The plastic cover over a kart's batteries has a slot, through which a breaker button, a charging socket and a rocker switch are reached. A clear pane should close the slot around them, so that dust and fingers stay out and the switchgear can be seen.

From the middle of the slot, y along it:

- Slot: 21 × 106 mm with 5 mm corners, in a flat lid.
- Breaker neck: 10 mm across, at y = 43.
- Charging socket at y = 11; the plug's nut is 18 mm across.
- Rocker: 10 × 22 mm, at y = −32, tipping along y.
- The pane lies on top of the lid, with 35 × 125 mm free there.
- No load beyond a finger's touch. One pane a year.

The pane only covers a gap, so 1 mm PET is enough. It is clear, tough against fingers, and can be laser cut in one go.

It is glued on top of the lid. At 29 × 118 mm it overlaps the slot by 4 mm along the sides and 6 mm at the ends, which is the width of the glue seam. The corners are rounded by 8 mm so that they don't lift when wiped.

The openings follow what passes through them. The breaker's neck gets 12 mm, with 1 mm all round. The socket gets 20 mm, because the plug's 18 mm nut has to turn there; that still leaves 4.5 mm of pane at each side. The rocker gets 15 × 30 mm, so a fingertip can press either end. At least 16 mm of sheet remains between one opening and the next.

CAD program (CadQuery, mm):

```python
"""Switch window, drawn about the middle of the slot. The Y constants count forward from the kart's rear axle; WINDOW_Y is the middle of the slot."""

import cadquery as cq

BREAKER_Y = 26
SOCKET_Y = -6
ROCKER_Y = -49
WINDOW_Y = -17
WINDOW_PANE = (29, 118)
PANE_T = 1

pane = cq.Workplane("XY").rect(*WINDOW_PANE).extrude(PANE_T).edges("|Z").fillet(8)

for y, d in ((BREAKER_Y, 12), (SOCKET_Y, 20)):
    pane = pane.cut(
        cq.Workplane("XY").center(0, y - WINDOW_Y).circle(d / 2).extrude(PANE_T)
    )

rocker = (
    cq.Workplane("XY")
    .center(0, ROCKER_Y - WINDOW_Y)
    .rect(15, 30)
    .extrude(PANE_T)
    .edges("|Z")
    .fillet(2)
)

result = pane.cut(rocker)
```
